We need a soft cover for the steel handles of hand pliers, 200,000 a year, the same on both handles.

Datum: the back of the handle where the cover starts. The handle is a channel 96 mm long, 16 mm wide and 12 mm deep there, with a round back of 7 mm corner radius. Its sides flare by 0.9° from the back to the open rims, where it is 16.4 mm wide. Along the handle, its back and sides close in by 0.6° each. Its open rims rise by 1.3°, and over the last 12 mm they rise a further 2.3 mm. Saw teeth 0.3 mm high and 4 mm long stand on the rims at 60 and 75 mm.

The palm presses the back with up to 250 N, mostly near the end. The cover must not slip off or turn, even in damp hands. With the pliers closed, their centre plane lies 24.5 mm from the datum; keep the cover 7.5 mm clear of it for fingers. Length: 125 mm at most.

A closed sleeve covers the steel edges and spreads the squeeze over the palm. I mould it in TPE, which stretches over the handle. The bore is 0.4 mm a side smaller than the steel and has notches for the saw teeth, so both friction and teeth hold it. The handle's taper gives the long core its draft.

The sleeve is 101 mm long and 19 mm wide. Its bore ends 0.5 mm past the steel, which leaves a solid, rounded tip. The flanks are flat, with walls of 1.7 to 1.8 mm at the mouth. The crowned back is almost 7 mm thick at its fullest; it fills the palm but cools slowly.

Twenty grooves at 4 mm pitch cross the back for hold in damp hands. They run out in the flanks, along the pull of the two mould halves, so they release without slides. One flank also has a shallow sunk field and a round spot.

CAD program (FreeCAD, mm):

```python
"""Grip."""

import FreeCAD as App
import Part
from FreeCAD import Vector
from math import atan, cos, degrees, radians, sin, sqrt, tan

HALF = 8
BACK_R = 7
HANDLE_DEPTH = 12
HANDLE_L, TAPER, RIM_TAPER = 96, tan(radians(0.6)), tan(radians(1.3))  # the handle narrows inside the grip
TIP_L, TIP_RISE = 12, 2.3  # its rims rise toward the tip, which carries the end of the grip
BARBS, BARB_H, BARB_L = (60, 75), 0.3, 4  # saw teeth on the handle's rims, which catch in notches of the grip's bore
GRIP_L, GRIP_HALF, GRIP_EDGE = 101, 9.5, 1
GRIP_MOUTH = (0, -13.3, 4.5, GRIP_HALF)
GRIP_RUN = [(8, -13, 6.4, GRIP_HALF), (77, -11.8, 4.2, GRIP_HALF)]
GRIP_TAIL = [(86, -11.4, 3.9, 9.4), (93, -9.9, 3.5, 9), (97.5, -7.8, 2.8, 8), (100, -5.4, 1.6, 5.8), (GRIP_L, -3.6, -0.1, 3.2)]
GRIP_FIT, END_PLAY = 0.4, 0.5  # the soft sleeve is stretched this much a side, and its bore ends just past the steel
GROOVES, GROOVE_FIRST, GROOVE_PITCH = 20, 11.5, 4
GROOVE_DEPTH, ROOT_R, RIB_R, RIB_FLANK = 1.45, 0.4, 1.5, 27
GROOVE_SHOULDER, GROOVE_END, GROOVE_R = (-2.6, 7.9), (-9, 10.1), 4  # the root of a groove, from its crest round to the flank
FIELD_AT, FIELD_W, FIELD_L, FIELD_DEPTH = (-6.4, -20), 6, 18, 0.3  # sunk field in one flank
SPOT_AT, SPOT_D, SPOT_DEPTH = (-6.4, -6), 4.5, 0.15  # round spot above it


def rounding(centre, r, start, end):
    """Start, middle and end of an arc between two unit directions from its centre."""
    return [centre + d * r for d in (start, (start + end).normalize(), end)]


def across(points):
    """The same arc on the other flank, run through backwards."""
    return [Vector(p.x, -p.y, p.z) for p in reversed(points)]


def make_wire(curves):
    return Part.Wire([curve.toShape() for curve in curves])


def channel_section(along, belly, back, half, corner, flare=0):
    wide = half + (back - belly) * flare
    lean = atan(flare)
    centre = Vector(back - corner, half - corner * (1 - sin(lean)) / cos(lean), -along)
    left = rounding(centre, corner, Vector(1, 0, 0), Vector(sin(lean), cos(lean), 0))
    right = across(left)
    rim_left, rim_right = Vector(belly, wide, -along), Vector(belly, -wide, -along)
    return make_wire([
        Part.Arc(*right),
        Part.LineSegment(right[2], left[0]),
        Part.Arc(*left),
        Part.LineSegment(left[2], rim_left),
        Part.LineSegment(rim_left, rim_right),
        Part.LineSegment(rim_right, right[0]),
    ])


def handle_section(along, inset, belly):
    fall = inset + along * TAPER
    return channel_section(along, belly, -fall, HALF - fall, BACK_R - fall, flare=1.5 * TAPER)


def handle_rim():
    """(along, x) of the handle's rim, with its barbs and its rising tip."""
    barbs = [corner for s in BARBS for corner in ((s - BARB_H, 0), (s, BARB_H), (s + BARB_L, 0))]
    return [(s, s * RIM_TAPER - HANDLE_DEPTH - proud) for s, proud in ((0, 0), *barbs, (HANDLE_L - TIP_L, 0), (HANDLE_L, -TIP_RISE))]


def grip_corner(along, tip, side, half, rise, r):
    """Rounding between a crown that rises to x = tip and the flank at y = half."""
    crown_r = (half ** 2 + rise ** 2) / (2 * rise)
    reach = sqrt((crown_r - r) ** 2 - (half - r) ** 2)
    from_crown = Vector(side * reach, half - r, 0)
    centre = Vector(tip - side * crown_r, 0, -along) + from_crown
    return rounding(centre, r, Vector(from_crown).normalize(), Vector(0, 1, 0))


def grip_section(along, belly, back, half):
    """Flat flanks, a crowned back with round shoulders, and a slightly crowned belly."""
    depth = back - belly
    shoulder = grip_corner(along, back, 1, half, 0.17 * depth, 0.25 * depth)
    heel = grip_corner(along, belly, -1, half, 0.03 * depth, 0.12 * depth)[::-1]
    far_shoulder, far_heel = across(shoulder), across(heel)
    return make_wire([
        Part.Arc(far_shoulder[2], Vector(back, 0, -along), shoulder[0]),
        Part.Arc(*shoulder),
        Part.LineSegment(shoulder[2], heel[0]),
        Part.Arc(*heel),
        Part.Arc(heel[2], Vector(belly, 0, -along), far_heel[0]),
        Part.Arc(*far_heel),
        Part.LineSegment(far_heel[2], far_shoulder[0]),
        Part.Arc(*far_shoulder),
    ])


def grip_loft(rows):
    return Part.makeLoft([grip_section(*row) for row in rows], True, False, False, 8)


def groove_path():
    """The root of a groove: an arc over the back, rounded into a straight run-out."""
    shoulder, end = Vector(*GROOVE_SHOULDER, 0), Vector(*GROOVE_END, 0)
    crown_r = shoulder.Length ** 2 / (-2 * shoulder.x)
    crown = Vector(-crown_r, 0, 0)
    along = (end - shoulder).normalize()
    inward = Vector(-along.y, along.x, 0)
    # centre of the rounding, seen from the centre of the crown
    start = shoulder + inward * GROOVE_R - crown
    b = start.dot(along)
    t = -b - sqrt(b ** 2 - start.dot(start) + (crown_r - GROOVE_R) ** 2)
    centre = start + along * t
    outward = Vector(centre).normalize()
    over_back = rounding(crown, crown_r, Vector(1, 0, 0), outward)
    bend = rounding(crown + centre, GROOVE_R, outward, inward * -1)
    return make_wire([Part.Arc(*over_back), Part.Arc(*bend), Part.LineSegment(bend[2], end)])


def grip_grooves():
    """The room between the ribs: vees that cross the back and run out in the flanks."""
    (s0, _, back0, _), (s1, _, back1, _) = GRIP_RUN
    fall = (back0 - back1) / (s1 - s0)
    flank = radians(RIB_FLANK)
    root = -ROOT_R * (1 / sin(flank) - 1)
    crest = root + GROOVE_PITCH / 2 / tan(flank)
    zigzag = [(root if k % 2 else crest, (1 - k) * GROOVE_PITCH / 2) for k in range(2 * GROOVES + 1)]

    first, last = [Vector(x, 0, z) for x, z in (zigzag[0], zigzag[-1])]
    curves, at = [], first
    for k, (x, z) in enumerate(zigzag[1:-1], 1):
        r, side = (ROOT_R, 1) if k % 2 else (RIB_R, -1)
        dx, dz = side * r * cos(flank) ** 2 / sin(flank), r * cos(flank)
        start, end = Vector(x + dx, 0, z + dz), Vector(x + dx, 0, z - dz)
        middle = Vector(x + side * r * (1 / sin(flank) - 1), 0, z)
        curves += [Part.LineSegment(at, start), Part.Arc(start, middle, end)]
        at = end
    curves += [Part.LineSegment(at, last), Part.LineSegment(last, first)]

    grooves = groove_path().makePipeShell([make_wire(curves)], True, False)
    grooves = grooves.fuse(grooves.mirror(Vector(0, 0, 0), Vector(0, 1, 0)))
    deepest = back0 - fall * (GROOVE_FIRST - s0) - GROOVE_DEPTH
    grooves.rotate(Vector(0, 0, 0), Vector(0, 1, 0), degrees(atan(fall)))
    grooves.translate(Vector(deepest, 0, -GROOVE_FIRST))
    return grooves


def grip_field():
    x, z = FIELD_AT
    corner = 1.5
    w, l = FIELD_W / 2 - corner, FIELD_L / 2 - corner
    core = Part.Face(Part.makePolygon([
        Vector(x + i * w, FIELD_DEPTH - GRIP_HALF, z + j * l)
        for i, j in ((-1, -1), (1, -1), (1, 1), (-1, 1), (-1, -1))
    ]))
    floor = core.makeOffset2D(corner).Wires[0]
    rim = core.makeOffset2D(corner + tan(radians(30))).Wires[0]
    rim.translate(Vector(0, -1, 0))
    return Part.makeLoft([floor, rim], True, True)


def grip_body():
    run = [[a + (b - a) * k / 6 for a, b in zip(*GRIP_RUN)] for k in range(7)]
    mouth = grip_loft([GRIP_MOUTH, run[0]])
    top = max(mouth.Faces, key=lambda face: face.CenterOfMass.z)
    mouth = mouth.makeFillet(GRIP_EDGE, top.Edges)
    sleeve = grip_loft(run + GRIP_TAIL)
    x, z = SPOT_AT
    spot = Part.makeCylinder(SPOT_D / 2, 1, Vector(x, SPOT_DEPTH - GRIP_HALF, z), Vector(0, -1, 0))
    return mouth.fuse(sleeve).cut(grip_grooves()).cut(grip_field()).cut(spot)


def grip_bore():
    rim = handle_rim()
    sections = [handle_section(s, GRIP_FIT, x + GRIP_FIT) for s, x in (*rim[:-1], (HANDLE_L + END_PLAY, rim[-1][1]))]
    return Part.makeLoft(sections, True, True)


result = grip_body().cut(grip_bore())
Part.show(result)
```
